Three of these gears share the load in a 5:1 planetary gearbox, which makes 6,000 a year. Each runs between an 18-tooth sun (profile shift +0.2) and a fixed 72-tooth ring (shift -0.2, measured outward), module 0.9, pressure angle 20 degrees, 20.25 mm from the gearbox's axis. Every tooth in the set gives up half of the 0.03 mm of backlash in its mesh. The gear turns on sixteen loose needles, 2.495 mm thick and 19.8 mm long, round a 10.396 mm pin, with 0.005 mm of play. Two thrust washers, 18 mm across, stand 20.3 mm apart. Each mesh carries 905 N, 1,450 N at the peak, on opposite flanks, in grease and in both directions. The meshes have only 0.041 mm of radial room.

27 teeth fill the space between sun and ring, since 18 + 2 × 27 = 72. A shift of -0.2 balances the sun's +0.2 and keeps the centre distance at 20.25 mm. The tips come to 25.74 mm, and each tooth is 0.015 mm thin.

Sun and ring bend every tooth in turn, one each way, and the bore is also the needles' raceway. Both want a hard skin on a tough core, so the gear is of 16MnCr5, hobbed and case-hardened. The bore follows from the needles: 10.396 + 2 × 2.495 + 0.005 = 15.391 mm. It leaves 3.1 mm under the tooth roots, or 3.5 modules.

Hardening moves the teeth. So the gear is then held on its flanks while bore and faces are ground, which keeps run-out to 0.01 mm of the scarce radial room, and the flanks are honed. At 20 mm wide it has 0.3 mm of end play.

The part in build123d (millimetres):

```python
"""Planet gear."""

import math
from build123d import *

EDGE = 0.3  # broken edges
MODULE, PRESSURE_ANGLE = 0.9, 20
SUN_TEETH = 18
PLANET_TEETH = 27
RING_TEETH = SUN_TEETH + 2 * PLANET_TEETH
SHIFT = {SUN_TEETH: 0.2, PLANET_TEETH: -0.2, RING_TEETH: -0.2}  # profile shift, outward, in modules
THINNING = 0.015  # off each tooth, at the pitch circle
PLANET_W = 20
NEEDLE_D = 2.5
NEEDLE_PLAY = 0.005  # 0.003 to 0.007: needles come in groups of 0.002, and the group is chosen for pin and bore
PIN_D = 10.4  # the pin's raceway, nominal size, ground to h5
PIN_UNDER, NEEDLE_UNDER = 0.004, 0.005  # the middle of h5, and the middle group: needles come from their size down to 0.01 under it
PLANET_BORE = PIN_D - PIN_UNDER + 2 * (NEEDLE_D - NEEDLE_UNDER) + NEEDLE_PLAY


def half_section(*steps):
    """Half section of a turned piece, from (diameter, z) corners."""
    with BuildSketch(Plane.XZ) as section:
        with BuildLine():
            Polyline([(d / 2, z) for d, z in steps], close=True)
        make_face()
    return section.sketch


def polar(r, degrees):
    return r * math.cos(math.radians(degrees)), r * math.sin(math.radians(degrees))


def gear_r(teeth, modules):
    """The radius that lies so many modules outside a gear's shifted pitch circle."""
    return MODULE * (teeth / 2 + SHIFT[teeth] + modules)


def tip_d(teeth):
    return 2 * gear_r(teeth, 1)


def flank(teeth, low, high, thinning, points=6):
    """An involute from radius low to high, as (radius, degrees from the middle of the tooth)."""
    alpha = math.radians(PRESSURE_ANGLE)
    base = MODULE * teeth / 2 * math.cos(alpha)
    thickness = MODULE * (math.pi / 2 + 2 * SHIFT[teeth] * math.tan(alpha)) - thinning
    at_base = thickness / (MODULE * teeth) + math.tan(alpha) - alpha
    first, last = (math.sqrt(max((r / base) ** 2 - 1, 0)) for r in (low, high))
    rolls = [first + (last - first) * k / (points - 1) for k in range(points)]
    return [(base * math.hypot(1, t), math.degrees(at_base - t + math.atan(t))) for t in rolls]


def toothed(teeth, trough, low, high, crest, thinning):
    """A toothed outline with a tooth on +x: involute flanks from radius low to high, joined by arcs through trough and crest."""
    side, step = flank(teeth, low, high, thinning), 360 / teeth
    (foot_r, foot), (top_r, top) = side[0], side[-1]
    with BuildSketch() as outline:
        with BuildLine():
            for middle in (k * step for k in range(teeth)):
                Spline([polar(r, middle - a) for r, a in side])
                ThreePointArc(polar(top_r, middle - top), polar(crest, middle), polar(top_r, middle + top))
                Spline([polar(r, middle + a) for r, a in side[::-1]])
                ThreePointArc(polar(foot_r, middle + foot), polar(trough, middle + step / 2), polar(foot_r, middle + step - foot))
        make_face()
    return outline.sketch


def spur_outline(teeth):
    """What the hob leaves; the turned blank gives the tips."""
    root, beyond = gear_r(teeth, -1.25), gear_r(teeth, 1.1)
    return toothed(teeth, root, root, beyond, beyond, THINNING)


with BuildPart() as planet:
    outside = tip_d(PLANET_TEETH)
    revolve(half_section((PLANET_BORE, 0), (outside, 0), (outside, PLANET_W), (PLANET_BORE, PLANET_W)), Axis.Z)
    chamfer(planet.edges().filter_by(GeomType.CIRCLE), EDGE)
    extrude(spur_outline(PLANET_TEETH), PLANET_W, dir=(0, 0, 1), mode=Mode.INTERSECT)

result = planet.part
```
